Six levelling screws carry a drill tap centre on a workshop's concrete floor. Each needs a pad under it.

- The screw ends in a plain, flat-bottomed pin, 18 mm across and 10 mm long. Above that it widens to its M24 thread. It turns while the pad stands still, and must not slip off.
- The lug that holds the screw has its underside 40 mm above the floor. The fitter should be able to lower the machine by at least 10 mm from there.
- The machine weighs 2,780 kg, filled and loaded. While it is being levelled it may rock on two screws, so one pad can carry 2,780 x 9.81 / 2 = 13.6 kN. Keep the pressure on the floor below 2.5 N/mm².
- Coolant gets spilt here.

We need 2,400 a year.

The pad has to spread 13.6 kN over concrete and keep hold of a turning screw.

The flat underside is 96 mm across, or 7,240 mm², so the floor sees 13,600 / 7,240 = 1.9 N/mm².

A plain socket, 18.5 mm wide and 8 mm deep, takes the 18 mm pin. With 0.5 mm of play the screw turns freely, yet it cannot slide off sideways. The socket is shallower than the pin is long, so the wider part of the screw stays 2 mm clear of the pad.

The top is 26 mm above the floor, which leaves 14 mm for lowering the machine. From there the pad slopes down to a rim 12 mm thick: the metal is deepest near the screw, where the load bends it most.

Every surface is round about one axis, so it is turned from a sawn slug of C45. Zinc plating protects it from spilt coolant.

The model, in build123d:

```python
"""Levelling pad."""

import math
from functools import cache
from build123d import *

def contour(points, lay, closed=True):
    """A wire through (u, v) or (u, v, corner radius); lay puts a point into space."""
    corners = []
    for k, (u, v, *r) in enumerate(points):
        p = Vector(u, v)
        if r and r[0]:
            a, b = ((Vector(*points[j % len(points)][:2]) - p).normalized() for j in (k - 1, k + 1))
            half = math.acos(a.dot(b)) / 2
            corner = [p + a * (r[0] / math.tan(half)), p + (a + b).normalized() * (r[0] / math.sin(half) - r[0]), p + b * (r[0] / math.tan(half))]
        else:
            corner = [p]
        corners.append([lay(q.X, q.Y) for q in corner])
    edges = []
    for k, corner in enumerate(corners):
        if len(corner) == 3:
            edges.append(Edge.make_three_point_arc(*corner))
        onward = corners[(k + 1) % len(corners)][0]
        if (closed or k < len(corners) - 1) and (onward - corner[-1]).length > 1e-6:
            edges.append(Edge.make_line(corner[-1], onward))
    return Wire(edges)


def turned(*profile, mode=Mode.ADD):
    """Revolves (radius, z) about Z."""
    add(Solid.revolve(Face(contour(profile, lambda r, z: Vector(r, 0, z))), 360, Axis.Z), mode=mode)


PAD_H = 22


@cache
def make_levelling_pad():
    with BuildPart() as pad:
        turned((0, 0), (48, 0), (49, 1), (49, 12), (25, PAD_H + 4), (9.25, PAD_H + 4), (9.25, PAD_H - 4), (0, PAD_H - 4))
    return pad.part


result = make_levelling_pad()
```
